UV-C lamps burn inside a cabinet, and light could escape between its lift-up door and the deck. Design the piece on the door that covers this gap; one per machine, 200 a year.

Datum: the deck's top front edge, at the machine's middle.
- The door's flat inner face, black ABS, stands 23.3 mm in front of the edge.
- The door turns about an axis 128 mm behind and 587 mm above the edge. Nothing may touch the deck on the way.
- Cabinet sheet stands on the deck's edge up to 650 mm left of the middle. To the right, the door is clear up to 285 mm.
- The deck's front edge ends 275 mm right of the middle. From there on the deck begins 18.5 mm further back. In this notch lies only the machine's plastic front panel, 11 mm below the deck's top; it curves up to the deck's level at 295 mm.
- A gutter, 12 mm wide and 4 mm deep, runs along the deck from 5 mm behind its front edge.
- Users wipe the deck, so it must stay free of upstands.
- No fasteners may show on the door's front.

An angle does it, save at the right-hand corner: one leg bonds to the door and the other reaches over the deck. ABS is opaque and bonds to the door's own plastic, and extruded angle needs only a saw.

The horizontal leg is 40 mm deep. From the door's face it passes the deck's edge by 40 - 23.3 = 16.7 mm. It lies 4 mm above the deck, and 8 mm above the gutter's floor. Straight light must still pass under the leg's rear edge and over the deck's front edge, 4 mm of height in 16.7 mm of depth, and then strike the black door. The upright leg, 20 mm high, gives the adhesive its area; the wall is 2.5 mm.

The whole lip lies in front of the door's axis, so it rises as soon as the door moves forward and clears the deck. It is 928 mm long, from 648 mm left to 280 mm right, just short of the sheet and the door's end.

The right-hand corner stays open. Past 275 mm the lip ends 18.5 - 16.7 = 1.8 mm short of the deck, and past 280 mm there is no lip, so UV-C light can escape there. Before the machine is built, a block of black foam rubber must be added that fills the deck's notch and also closes the gap between deck and door, which no lip covers past 280 mm. The shut door's rim stands 3.5 mm in front of the deck's edge and must press the foam in by 2 mm, so the block is 18.5 + 3.5 + 2 = 24 mm deep. It is 20 mm wide and 11 mm high, cut to the front panel's curve, glued to the panel and level with the deck.

The part in FreeCAD (millimetres):

```python
"""Door lip. The origin lies on the door's inner face at the lip's underside, 23.3 mm in front of the deck's edge and 4 mm above it; x points right, y back and z up."""

import FreeCAD as App
import Part
from FreeCAD import Vector

WIDTH = 1370
SIDE_FLANGE = 35
LIP = (40, 20, 2.5)
LIP_X = (SIDE_FLANGE + 2 - WIDTH / 2, 280)

reach, high, t = LIP
points = [(0, 0), (reach, 0), (reach, t), (t, t), (t, high), (0, high), (0, 0)]
profile = Part.Face(Part.makePolygon([Vector(LIP_X[0], y, z) for y, z in points]))
lip = profile.extrude(Vector(LIP_X[1] - LIP_X[0], 0, 0))

result = lip
Part.show(result)
```
